This is the rotating cover of an outrunner motor that drives a drone's propeller directly, at up to 4,250 rpm, 4.5 N m and 140 N of lift. Heights are from the motor's mounting face. It holds a steel-backed magnet ring, 105 mm outside and 17 mm high, from 6.5 to 23.5 mm. The stator inside runs 0.5 mm from the magnets, and its windings reach 26 mm. A fixed base plate of 106 mm diameter ends at 2 mm. A shaft with a 15 mm seat enters from above, and its 18 mm head rests at 39 mm. The propeller's hub sits at that height too, with four M4 screws on a 30 mm circle that reach 9.5 mm down. Air must flow through the motor. Yearly quantity: 1,200.

The magnets run 0.5 mm from the stator, so the ring's seat and the shaft's seat must share one axis. I turn both in one chucking from 6061-T6 bar. The ring's own steel carries the flux, so the bell can be aluminium.

The skirt is 108 mm outside, about 1.5 mm thick round the ring, and a 1.5 mm step stops the ring at 23.5 mm. It ends at 3.5 mm, which clears the base by 1.5 mm. The ceiling lies at 28.5 mm, 2.5 mm over the windings, and is itself 2.5 mm thick.

Six milled slots let the air through and leave spokes about 10 mm wide. In the middle a 42 mm boss rises to 39 mm. It is bored 10.5 mm deep: all but a 0.5 mm lead-in grips the shaft by a press fit. The M4 threads run right through, and the screws end 1 mm short of the inside.

The model, in OpenSCAD:

```openscad
// Bell. With its magnet ring and shaft it is balanced to ISO 21940 G6.3, by epoxy putty inside the skirt and under the ceiling.

$fn = 192;
eps = 0.01;

LEAD_IN = 0.5;  // chamfer at the mouth of a socket or seat
BELL_D = 108;
BELL_SKIRT = 3.5;
BELL_CEILING = 28.5;
BELL_TOP = 31;
BELL_EDGE = 2;
BELL_BOSS_D = 42;
BELL_BOSS = 39;
BELL_VENTS = 6;
BELL_VENT_R = 37;
BELL_VENT_W = 20;
BELL_VENT_L = 28;
STATOR_H = 16;
STATOR_Z = 7;
RING_D = 105;
RING_H = 17;
RING_Z = STATOR_Z + (STATOR_H - RING_H) / 2;
SHAFT_SEAT = 15;
HUB_BOLT_R = 15;

// A hole down from the origin, open at the top.
module bore(d, depth, lead_in = 0) {
    translate([0, 0, -depth])
        cylinder(d = d, h = depth + eps);
    if (lead_in > 0)
        translate([0, 0, -lead_in])
            cylinder(r1 = d / 2, r2 = d / 2 + lead_in + eps, h = lead_in + eps);
}

// Outlines (radius, z): the outside from skirt to boss, the inside from ceiling to skirt.
BELL_OUTSIDE = [
    [BELL_D / 2, BELL_SKIRT],
    [BELL_D / 2, BELL_TOP - BELL_EDGE],
    [BELL_D / 2 - BELL_EDGE, BELL_TOP],
    [BELL_BOSS_D / 2 + BELL_EDGE, BELL_TOP],
    [BELL_BOSS_D / 2, BELL_TOP + BELL_EDGE],
    [BELL_BOSS_D / 2, BELL_BOSS]
];
BELL_INSIDE = [
    [RING_D / 2 - 1.5, BELL_CEILING],
    [RING_D / 2 - 1.5, RING_Z + RING_H],
    [RING_D / 2 + 0.025, RING_Z + RING_H],
    [RING_D / 2 + 0.025, BELL_SKIRT + LEAD_IN],
    [RING_D / 2 + 0.025 + LEAD_IN, BELL_SKIRT]
];

module bell_vent() {
    hull()
        for (side = [-1, 1])
            translate([BELL_VENT_R, side * (BELL_VENT_L - BELL_VENT_W) / 2])
                circle(d = BELL_VENT_W);
}

difference() {
    rotate_extrude()
        polygon(concat(BELL_OUTSIDE, [[0, BELL_BOSS], [0, BELL_CEILING]], BELL_INSIDE));

    translate([0, 0, BELL_CEILING - eps])
        linear_extrude(BELL_TOP - BELL_CEILING + 2 * eps)
            for (i = [0 : BELL_VENTS - 1])
                rotate(i * 360 / BELL_VENTS)
                    bell_vent();

    translate([0, 0, BELL_BOSS]) {
        bore(SHAFT_SEAT, BELL_BOSS - BELL_CEILING + eps, LEAD_IN);
        for (a = [45 : 90 : 315])
            rotate(a)
                translate([HUB_BOLT_R, 0, 0])
                    bore(4, BELL_BOSS - BELL_CEILING + eps);
    }
}
```
